Three circuit boards of a serving robot need a firm mount that a technician can reach through a hatch behind them.
- Datum: the middle of the main board; x sideways, y up.
- Main board: 150 x 90 mm, with M3 holes at x ±70, y ±40.
- Two driver boards: 60 x 90 mm, centred at x ±110, with M3 holes 25 mm either side of their centres and at y ±40.
- All boards stand on 6 mm spacers and are held by M3 x 12 screws from the rear.
- Support: two upright steel box tubes, 20 mm wide, centred at x ±45, with flush rear faces. They belong to a welded frame that is painted.
- Pushing in a plug may put 50 N on the outer edge of a driver board.
- One per robot, 200 a year.

The plug's push decides the thickness. The boards reach 85 mm past the uprights, and 50 N there bends the panel with 4,250 N mm. In 2 mm steel, 100 mm high, that is 64 MPa and a give of about 0.7 mm. At 1 mm it would give eight times as much, nearly 6 mm.

S235 is chosen because the panel is welded to the steel uprights and coated with them. It is a flat laser-cut blank, 290 x 100 mm with 6 mm corners. That leaves 5 mm round the boards on every side.

Twelve M3 threads are tapped straight into the sheet. Two millimetres give four turns, enough for light boards, and no loose nuts are needed behind the panel where a hand cannot reach.

The part in build123d (millimetres):

```python
"""Board panel."""

from build123d import *

CUT = Mode.SUBTRACT
LEFT, RIGHT = 1, -1  # only the two signs of x here; the panel is the same on both sides
SIDES = (LEFT, RIGHT)
panel_size = (290, 100)
panel_t = 2
driver_x = 110
driver_holes = [(x, y) for x in (-25, 25) for y in (-40, 40)]
main_holes = [(x, y) for x in (-70, 70) for y in (-40, 40)]
board_screw_at = main_holes + [(s * driver_x + u, v) for s in SIDES for u, v in driver_holes]

with BuildPart() as panel:
    with BuildSketch():
        RectangleRounded(*panel_size, 6)
        with Locations(*board_screw_at):
            Circle(1.5, mode=CUT)
    extrude(amount=panel_t)

result = panel.part
```
